A skimmer's tail pulley hangs on a sliding bar, and this part guides the bar. Datum: the underside of the plate above, z = 0, on the bar's axis.

- Plate: two holes 4.15 square, 21 apart front to back; the part is welded there.
- Bar: 19.9 in diameter. Its top moves from z = -20 (belt off) through -16 (working) to -1 (pushed up).
- A 5 mm shoulder screw in the bar's front, 46 below its top, must stop the stroke at both ends and keep the bar from turning.
- A spring, 16.5 outside, presses on the plate and stands in the bar.
- The fork under the bar rises to z = -73. Belt strands pass 19 from the axis on both sides.

Hands push up on the pulley up to 28 off the axis. Wet with coolant and oil. 1,500 a year.

The bar must slide freely yet keep the pulley's axle level, so length matters most. I use 72 mm, which stops 1 mm short of the raised fork. At work 56 mm of bar is guided, and with 0.1 mm of play it tilts about 0.1°. With the belt off 52 mm remains, so a push 28 mm off the axis jams it only above a friction of 52 / 56 = 0.9.

Stainless 316 tube, 25 mm outside, is sawn to length. Two tenons, 4 mm wide and 3 mm high, are milled on top; they place it in the plate, and the milled shoulder squares it.

The bore starts at 19.5 mm and is reamed to 20 mm after welding, which removes the distortion. The reamer stops 0.5 mm short of the plate, still above the bar's highest place. A slot in the front, 5.05 mm wide and 24 mm long, gives the screw its 19 mm stroke.

CAD program (build123d, mm):

```python
"""Tension tube."""

from build123d import *

DOWN = (Align.CENTER, Align.CENTER, Align.MAX)
TENON_W = 4
TENON_H = 3
TUBE_D, TUBE_L, TUBE_PILOT, TUBE_BORE, REAMED_L = 25, 72, 19.5, 20, 71.5  # H7, reamed after welding to just short of the plate
CUP_DEPTH = 42
SPRING_WORK = 58
TAKE_UP, SLACKEN = 4, 15  # stroke below and above the working place; the belt passes the flanges at 13.2
GUIDE_AT = 46
GUIDE_D = 5
GUIDE_SLOT_W, GUIDE_SLOT_L = GUIDE_D + 0.05, SLACKEN + TAKE_UP + GUIDE_D
GUIDE_SLOT_Z = (SLACKEN - TAKE_UP) / 2 - SPRING_WORK + CUP_DEPTH - GUIDE_AT


def two_flats(across, flats):
    with BuildSketch(mode=Mode.PRIVATE) as outline:
        Circle(across / 2)
        Rectangle(across, flats, mode=Mode.INTERSECT)
    return outline.sketch


with BuildPart() as tube:
    Cylinder(TUBE_D / 2, TUBE_L, align=DOWN)
    extrude(Rot(0, 0, 90) * two_flats(TUBE_D, TENON_W), amount=TENON_H)
    with Locations(Plane.YX.offset(TUBE_L)):
        CounterBoreHole(TUBE_PILOT / 2, TUBE_BORE / 2, REAMED_L)
    with BuildSketch(Plane.XZ):
        with Locations((0, GUIDE_SLOT_Z)):
            SlotOverall(GUIDE_SLOT_L, GUIDE_SLOT_W, rotation=90)
    extrude(amount=TUBE_D, mode=Mode.SUBTRACT)

result = tube.part
```
